- Rear half of a drone camera's housing, which the user tilts by hand from level to straight down.
- Datum: middle of the tilt axis; x along it, y aft, z up with the camera level.
- Front half: meets this one at y 0, outline 23 x 18.4 mm. It offers 1.7 mm screw bosses at x ±7.7, z 0.
- Yoke: 4.2 mm bearing holes from x 12.3 to 13.4 on both sides, split at y 0 like the housing. A friction ring of 4 mm bore lies between housing and yoke.
- The yoke's crossbar fills y 0 to 2 from z 9.8 up and must stop the tilt at 90°. The craft's nose is above z 12.8.
- A flat ribbon, about 12.5 mm wide, leaves to the rear at z −5.6.
- Quantity: 50,000 a year.

Splitting the housing through the tilt axis gives each half one half of both 4 mm trunnions. They then mould in the line of draw, and closing the housing makes them round.

The back is a 1.1 mm ABS shell, rounded about the axis so that it turns under the crossbar. Injection moulding forms it with the parting at y 0.

Two screws enter from behind through 3.6 mm wells. Their heads seat only 1.1 mm from the joint, so a 5 mm screw leaves 3.9 mm for the front half.

A 6 mm wide rib on the rear has its upper face at z −2. When the camera points straight down, that face meets the crossbar's rear side at y 2. The rib reaches 11 mm from the axis, which gives 1.2 mm of overlap, and still clears the nose.

The ribbon leaves through a 13 x 1.1 mm slot.

The model, in FreeCAD:

```python
"""Camera back."""

import math
import FreeCAD as App
import Part
from FreeCAD import Vector

WALL = 1.1
DRAFT = math.tan(math.radians(1))
CLEAR_D = 1.9
WELL_D = 3.7
CAMERA_X, CAMERA_R = 11.5, 9.2
TRUNNION_D = 4
ORING_GAP = 0.8
CAMERA_SCREW_X = 7.7
CHEEK_X = (CAMERA_X + ORING_GAP, 15.5, 19.3)
STOP_Y = 2
STOP_R = 11


def both(half):
    """A right half and its mirror image, anticlockwise."""
    return half + [(-x, z, r) for x, z, r in reversed(half)]


def oblong(x, z, r, at=(0, 0)):
    return [(at[0] + i * x, at[1] + j * z, r) for i, j in ((1, -1), (1, 1), (-1, 1), (-1, -1))]


def corners(points):
    for k, p in enumerate(points):
        a, c, b = (Vector(q[0], 0, q[1]) for q in (points[k - 1], p, points[(k + 1) % len(points)]))
        yield c, (c - a).normalize(), (b - c).normalize(), p[2]


def inset(points, by):
    """An anticlockwise convex outline of (x, z, radius) moved inward."""
    moved = []
    for c, u, v, r in corners(points):
        p = c + Vector(-u.z - v.z, 0, u.x + v.x) * (by / (1 + u.dot(v)))
        moved.append((p.x, p.z, max(r - by, 0.25)))
    return moved


def outline(points, y=0):
    """A closed wire with rounded corners, square to the y axis."""
    runs = []
    for c, u, v, r in corners(points):
        c, turn = c + Vector(0, y, 0), u.getAngle(v)
        cut = r * math.tan(turn / 2)
        middle = c + (v - u).normalize() * (r * (1 / math.cos(turn / 2) - 1))
        runs.append((c - u * cut, middle, c + v * cut))
    edges = []
    for k, run in enumerate(runs):
        edges.append(Part.Arc(*run).toShape())
        edges.append(Part.makeLine(run[-1], runs[(k + 1) % len(runs)][0]))
    return Part.Wire(edges)


def camera_form(t):
    """The back half of the camera, about the tilt axis."""
    waist = [(CAMERA_X - 1.4, -CAMERA_R, 1.4), (CAMERA_X, -CAMERA_R + 1.7, 1.5), (CAMERA_X, CAMERA_R, 3)]
    seam = outline(inset(both(waist), t), -1 if t else 0)
    end = outline(inset(both(waist), t + 0.25), CAMERA_R + 1)
    box = Part.makeLoft([seam, end], True, True)
    return box.common(rod_x((-0.3, 0), 2 * (CAMERA_R + 0.2 - t), -15, 15))


RIBBON_Z = -5.6


def rod_x(at, d, x0, x1):
    return Part.makeCylinder(d / 2, x1 - x0, Vector(x0, *at), Vector(1, 0, 0))


def rod_y(x, d, y0, y1, slope=0):
    """A round post or hole of diameter d at y0, narrowing by slope toward y1."""
    base, high = Vector(x, y0, 0), y1 - y0
    if slope:
        return Part.makeCone(d / 2, d / 2 - slope * high, high, base, Vector(0, 1, 0))
    return Part.makeCylinder(d / 2, high, base, Vector(0, 1, 0))


def trunnions():
    rod = rod_x((0, 0), TRUNNION_D, CAMERA_X - 0.6, CHEEK_X[0] + 1.3)
    half = rod.common(Part.makeBox(40, 5, 10, Vector(-20, 0, -5)))
    return [half, half.mirror(Vector(0, 0, 0), Vector(1, 0, 0))]


screws = (CAMERA_SCREW_X, -CAMERA_SCREW_X)

back = camera_form(0).cut(camera_form(WALL)).removeSplitter()

posts = [rod_y(x, WELL_D + 1.9, 0, CAMERA_R, -DRAFT).common(camera_form(WALL / 2)) for x in screws]
back = back.multiFuse(posts).removeSplitter()

stop = Part.makeBox(6, STOP_R - (CAMERA_R - 1.1), 1.2, Vector(-3, CAMERA_R - 1.1, -STOP_Y - 1.2))
back = back.multiFuse([*trunnions(), stop]).removeSplitter()

for x in screws:
    back = back.cut(rod_y(x, WELL_D - 0.1, WALL, 11, -DRAFT * 0.6))
    back = back.cut(rod_y(x, CLEAR_D, -1, 2))

ribbon = Part.Face(outline(oblong(6.5, 0.55, 0.3, (0, RIBBON_Z)), 2)).extrude(Vector(0, 9, 0))
back = back.cut(ribbon).removeSplitter()

result = back
Part.show(result)
```
